Needed: a holder for two toggle switches at the rear of a robot's top deck, 20 a year. The levers should point up and back, so that a thumb finds them from behind.

Put the datum on the deck's top face, 39.5 mm behind its centre, x forward. The deck has two 3.4 mm holes for M3 screws at (8, ±10), with nuts below. The battery's plug hangs back between 15 and 23 mm above the deck, and it leans: its rear face slopes from x = 17 at a height of 15.6 mm to x = 13.6 at 20.5 mm. Stay behind that slope or pass below it.

Each switch has an M5 threaded bush 5.6 mm long, with a nut 1.5 mm thick and 7 mm across flats. Its body is 8.2 × 5.2 mm, and with its terminals it needs 10 mm behind the panel. The lever's tip stands about 15 mm out from the switch's body. Allow a push of 10 N on it.

The panel leans forward by 30 degrees, which points the levers up and back. It is 3 mm thick: with the 1.5 mm nut, that leaves 1.1 mm of bush to spare. The 5.3 mm holes are 15 mm apart in a 28 mm wide panel. A switch's body, 7 mm deep without its terminals, has its upper front corner at x = 15.2, 15.3 mm above the deck, which is 1.7 mm clear of the plug's sloping face.

Leaning forward, the panel hangs over its own fixing screws, and they could not be dropped in from above. The foot therefore has slots open to the front, and hexagon-head screws slide in. Channels 5.7 mm wide keep the heads from turning while the nuts are tightened below.

A lever tip is at most about 25 mm above the deck. A 10 N push bends the panel's root by 10 × 21.6 = 216 N mm, or 5 MPa on 28 × 3 mm. The piece is printed solid in PETG on its side, so that the layers run round the bend and into the foot.

The part in CadQuery (millimetres):

```python
"""Switch tab. Origin on the deck, under the rear face."""

from math import cos, radians, sin, tan
import cadquery as cq


def corners(x, y):
    """Front left, front right, rear left, rear right."""
    return [(x, y), (x, -y), (-x, y), (-x, -y)]


M3_CLEAR = 3.4
NUT_AF = 5.5
NUT_TRAP = NUT_AF + 0.2  # a push fit that keeps a hexagon from turning
WASHER_D = 7
TAB_X, TAB_W, TAB_T, TAB_KNEE, TAB_LEAN, TAB_SLANT = -39.5, 28, 3, 9, 30, 15.5
TAB_BEND, TAB_CORNER, TAB_EDGE, TAB_FOOT_L, TAB_FOOT_T = 12, 6, 0.8, 12.5, 3.4
TAB_SEAT = 2.4  # floor of the channels that keep the hexagon heads from turning
TAB_SCREWS = corners(31.5, 10)[2:]
SWITCH_Y, SWITCH_UP = 7.5, 9
BUSH_HOLE = 5.3
TAB_FACE = cq.Plane(
    origin=(0, 0, TAB_KNEE),
    xDir=(0, -1, 0),
    normal=(-cos(radians(TAB_LEAN)), 0, sin(radians(TAB_LEAN))),
)  # the leaning rear face

lean = radians(TAB_LEAN)
knee = TAB_KNEE - TAB_T * tan(lean / 2)
top = (TAB_SLANT * sin(lean), TAB_KNEE + TAB_SLANT * cos(lean))
slots = [(x - TAB_X + TAB_FOOT_L / 2, y) for x, y in TAB_SCREWS]  # the screws slide in from the front, since the tab leans over them

side = [
    (0, 0),
    (TAB_T, 0),
    (TAB_T, knee),
    (top[0] + TAB_T * cos(lean), top[1] - TAB_T * sin(lean)),
    top,
    (0, TAB_KNEE),
]
tab = (
    cq.Workplane("XZ", origin=(0, TAB_W / 2, 0))
    .polyline(side)
    .close()
    .extrude(TAB_W)
    .edges(cq.selectors.NearestToPointSelector((0, 0, TAB_KNEE)))
    .fillet(TAB_BEND)
    .edges(cq.selectors.NearestToPointSelector((TAB_T, 0, knee)))
    .fillet(TAB_BEND - TAB_T)
)
tab = tab.edges().filter(lambda e: abs(e.Length() - TAB_T) < 0.01 and e.Center().z > TAB_KNEE).fillet(TAB_CORNER)
rim = tab.edges().filter(lambda e: e.Center().z > 1 and abs(e.Length() - TAB_T) > 0.01 and e.Length() < TAB_W - 1)
tab = rim.fillet(TAB_EDGE)

foot = (
    cq.Workplane("XY", origin=(TAB_T / 2, 0, 0))
    .rect(TAB_FOOT_L - TAB_T / 2, TAB_W, centered=(False, True))
    .extrude(TAB_FOOT_T)
)
screw_slots = cq.Workplane("XY").pushPoints(slots).slot2D(TAB_FOOT_L + M3_CLEAR, M3_CLEAR).extrude(TAB_FOOT_T)
channels = (
    cq.Workplane("XY", origin=(0, 0, TAB_SEAT))
    .pushPoints(slots)
    .rect(TAB_FOOT_L + WASHER_D, NUT_TRAP)
    .extrude(TAB_FOOT_T - TAB_SEAT)
    .edges("|Z")
    .fillet(1)
)
tab = tab.union(foot.cut(screw_slots).cut(channels))

result = (
    tab.copyWorkplane(cq.Workplane(TAB_FACE))
    .pushPoints([(SWITCH_Y, SWITCH_UP), (-SWITCH_Y, SWITCH_UP)])
    .hole(BUSH_HOLE, TAB_T)
)
```
